- Does two jobs at the rear of an air piston: clamps the piston on its rod, and plunges into a seal to trap air before the stroke ends.
- Datum: the piston's rear boss, z = 0, 10 mm across; the stop face is level with it at the end of the stroke.
- The rod's M6 thread stands 9 mm out of the boss.
- Clamping: 4 N m, for 3.3 kN. Only the end is within reach of a tool.
- A rubber ring with a 10 mm hole round the boss must not slip off.
- Floating seal for 12 mm, free lip 11.3, touching at z 2.5; some 14 mm of travel in it is wanted.
- The pocket beyond is 14 mm wide and 18.5 deep.
- 25 bar at most. Quantity: 1,500 a year.

A separate nut behind a spear would need length that the pocket doesn't have, so the spear is the nut. It is 12 mm across and 16.5 long, which leaves 2 mm to the pocket's floor. The tip tapers to 11.2 over 1.5 mm to enter the seal's 11.3 lip.

Spanner flats would leak past the seal. The drive is therefore a 6 mm hexagon socket in the end, 4 mm deep, broached over a 6.2 mm pilot that goes 5.5 deep and gives the chips room.

The M6 thread runs through the other 11 mm. About 8 mm of it is fully engaged, and half of that cylinder, π x 6 x 8/2 = 75 mm², shears at 3,300/75 = 44 MPa. Turned 6061-T6 bears that. The foot overlaps the rubber ring by 1 mm all round.

CAD program (OpenSCAD, mm):

```openscad
// Spear nut. The rear spear, which also clamps the piston at z = 0.

$fn = 96;

M6 = [6, 1, 5.1, 7];
SPEAR_D = 12;
SPEAR_L = 16.5;
SPEAR_TIP_D = 11.2;
SPEAR_TAPER = 1.5;
NUT_KEY = 6;
NUT_KEY_L = 4;
NUT_PILOT_D = 6.2;
NUT_PILOT_L = 5.5;
eps = 0.01;

// The half section of a round shape about Z, from its [diameter, z] corners.
module half_section(corners) {
    polygon([for (c = corners) [c[0] / 2, c[1]]]);
}

module nut() {
    difference() {
        rotate_extrude()
            half_section([
                [M6[3], 0],
                [SPEAR_D, 0],
                [SPEAR_D, SPEAR_L - SPEAR_TAPER],
                [SPEAR_TIP_D, SPEAR_L],
                [NUT_PILOT_D, SPEAR_L],
                [NUT_PILOT_D, SPEAR_L - NUT_PILOT_L],
                [M6[0], SPEAR_L - NUT_PILOT_L],
                [M6[0], (M6[3] - M6[0]) / 2]
            ]);
        translate([0, 0, SPEAR_L - NUT_KEY_L])
            cylinder(h = NUT_KEY_L + eps, r = NUT_KEY / 2 / cos(30), $fn = 6);
    }
}

nut();
```
